- Stand-off between the digging share of a potato digger and the arm that carries it.
- Each side has two, about 100 mm apart in height. They bridge from the share's outer wall, 231 mm from the machine's middle plane, to the arm's inner face at 270 mm.
- The wall is 6 mm wear steel of 450 HB and the arm is 10 mm structural steel. Both joints are permanent.
- Worst load: 3 kN fore and aft on the lower web, from drag at the share's edge.
- It sits in moving soil.
- 4,000 a year; no tool of its own is justified.

The gap fixes the span at 39 mm. What remains is a section that is stiff along the drag and easy to weld to wear steel. A plain rectangle of 10 mm S235 plate does both. It is laser cut, and mild steel welds readily to the hard wall.

The plate lies flat, with its 44 mm width fore and aft, so the load bends it the strong way. Even as a cantilever it sees 3 kN × 39 mm = 117 N·m on a section modulus of 3,230 mm³, or about 36 MPa. Turned on edge, with only 10 mm along the load, the same plate would reach about 160 MPa.

There are no holes or notches. All four webs are alike, and either face can go up.

CAD program (CadQuery, mm):

```python
"""Share web, centred on the origin, which lies 250.5 mm from the machine's middle plane; X runs fore and aft, Y sideways."""

import cadquery as cq

PLATE = 10
BUSH_LENGTH = 30
SLEEVE_LENGTH = 38
BOSS_LENGTH = 22
PROUD = (SLEEVE_LENGTH - BUSH_LENGTH) / 2
OUTER_Y = 306  # from the middle plane to the inner face of the bracket that carries the arm
CLAMP_Y = OUTER_Y - BOSS_LENGTH - PROUD  # outer face of the arm
INNER_Y = CLAMP_Y - PLATE
SHARE_WIDTH = 450
SHARE_THICK = 6
SHARE_Y = SHARE_WIDTH / 2 + SHARE_THICK
WEB_WIDTH = 44

result = cq.Workplane("XY").box(WEB_WIDTH, INNER_Y - SHARE_Y, PLATE)
```
